A flexible tie is needed under the front of a prosthetic foot's keel, to take the pull as the toes bend up by 24 degrees over some 40 mm; it shares about 15 N m at the keel's nose with the springy foam cast round it, for two million damp cycles. From the ankle bolt's axis, the flat-bottomed keel is 51 mm wide and ends 115 mm ahead, with two pegs on its centre line 88 and 108 mm ahead, each 4.6 mm across and 2.5 mm high, and the foam has a slot 12 mm wide, centred 4.5 mm toward the big toe, from 133 mm ahead, beside which the tie must stay covered by 3 mm. Yearly need: 20,000, one per foot.

Strong in tension and limp in bending: that points to fabric. Over 40 mm, 24 degrees is a radius of 95 mm, so the surface of a 3 mm strap stretches by 1.5 / 95 = 1.6 per cent. Steel of that thickness would yield. I use rubberised canvas belting, cut on a steel-rule die with outline and holes in one stroke.

- It is 45 mm wide, 3 mm inside each edge of the keel, and 68 mm long, from 82 to 150 mm ahead. So 35 mm reaches past the nose into the toes.
- The fork is 18 mm wide: the foam's 12 mm slot plus 3 mm of cover on each side. Its root lies 127 mm ahead, 6 mm behind the slot's.
- The tines are 18 and 9 mm wide, because the slot is off centre.
- Two 5 mm holes fit over the pegs, which end inside the 3 mm thickness.
- All corners have a 4 mm radius, also at the fork's root, where a sharp one would start a tear.

The part in CadQuery (millimetres):

```python
"""Toe strap."""

import cadquery as cq

GAP_X = 4.5
PEG_YS = [-88, -108]
FORK_WIDTH, FORK_Y = 12, -133  # width and root of the foam's slot
STRAP_T, STRAP_HALF, STRAP_REAR, STRAP_FRONT, STRAP_R = 3, 22.5, -82, -150, 4
STRAP_HOLE_D, STRAP_COVER = 5, 3


def strap_corners():
    """x, y and radius of each corner of the forked strap."""
    left, right, root = GAP_X - FORK_WIDTH / 2 - STRAP_COVER, GAP_X + FORK_WIDTH / 2 + STRAP_COVER, FORK_Y + 2 * STRAP_COVER
    corners = [(STRAP_HALF, STRAP_REAR), (-STRAP_HALF, STRAP_REAR), (-STRAP_HALF, STRAP_FRONT), (left, STRAP_FRONT), (left, root), (right, root), (right, STRAP_FRONT), (STRAP_HALF, STRAP_FRONT)]
    return [(x, y, STRAP_R) for x, y in corners]


def strap_blank():
    return (
        cq.Workplane("XY")
        .polyline([(x, y) for x, y, _ in strap_corners()])
        .close()
        .extrude(STRAP_T)
        .edges("|Z")
        .fillet(STRAP_R)
    )


strap = (
    strap_blank()
    .faces(">Z")
    .workplane(origin=(0, 0, 0))
    .pushPoints([(0, y) for y in PEG_YS])
    .hole(STRAP_HOLE_D)
)

result = strap
```
